- Opens and shuts the primary air window of one gas burner.
- Datum: inner face of the firebox's side plate; distances run inward along the slide's path, on a flat steel tray.
- The window in the tray runs from 0 to 20 mm and is 36 mm wide.
- An air box wall has its near face at 59.8 mm, with a slot 17 mm wide that leaves 1.7 mm above the tray. A lip at 121 mm has a slot of the same size.
- A stiff 1.6 mm wire moves the slide. It comes from a tube whose mouth is at 172 mm, and its end is bent down to hook in.
- Travel 20 mm, force about 2 N. The slide must stop itself when shut and when fully open.
- Warm air, no lubrication.
- 2,400 a year, two per fireplace.

The slide lies flat on the tray and has to slip through two low slots, so it is a plain laser-cut blank with no bends. Stainless 430 won't rust fast to the tray, and 1.21 mm leaves 0.5 mm of height in the slots.

The head is 44 mm wide and covers the 36 mm window by 4 mm on each side. Its length of 39.8 mm sets the stroke. Shut, its tip meets the side plate. Drawn back 20 mm, its shoulders meet the air box wall and the window is just clear. No separate stops are needed.

The tail is 16 mm wide in the 17 mm slots, which keep the slide straight. It carries a 2 mm eye for the bent wire end. The eye stays beyond the lip when the slide is shut, and the tail's end is still 10 mm short of the wire tube when it is open.

The model, in FreeCAD:

```python
"""Shutter slide.

Inward is -x. The brief's datum, the side plate's inner face, is at x = WALL_IN (-4.02); the tray's top is at z = 0.
"""

import FreeCAD as App
import Part
from FreeCAD import Vector

SHEET = 1.21
GASKET_GAP = 1.6
WALL_IN = -2 * SHEET - GASKET_GAP
AIR_BOX_FACE = -65
SHUTTER_W = 44
SHUTTER_TAIL = 16
SHUTTER_EYE = -150
SHUTTER_TRAVEL = 20

tip, shoulder = WALL_IN - SHUTTER_TRAVEL / 2, AIR_BOX_FACE + SHEET + SHUTTER_TRAVEL / 2
outline = [  # half open; its tip and its shoulders stop it
    Vector(tip, -SHUTTER_W / 2, 0),
    Vector(tip, SHUTTER_W / 2, 0),
    Vector(shoulder, SHUTTER_W / 2, 0),
    Vector(shoulder, SHUTTER_TAIL / 2, 0),
    Vector(SHUTTER_EYE - 6, SHUTTER_TAIL / 2, 0),
    Vector(SHUTTER_EYE - 6, -SHUTTER_TAIL / 2, 0),
    Vector(shoulder, -SHUTTER_TAIL / 2, 0),
    Vector(shoulder, -SHUTTER_W / 2, 0),
]
plate = Part.Face(Part.makePolygon(outline + outline[:1])).extrude(Vector(0, 0, SHEET))
eye = Part.makeCylinder(1, SHEET + 2, Vector(SHUTTER_EYE, 0, -1))
result = plate.cut(eye)
Part.show(result)
```
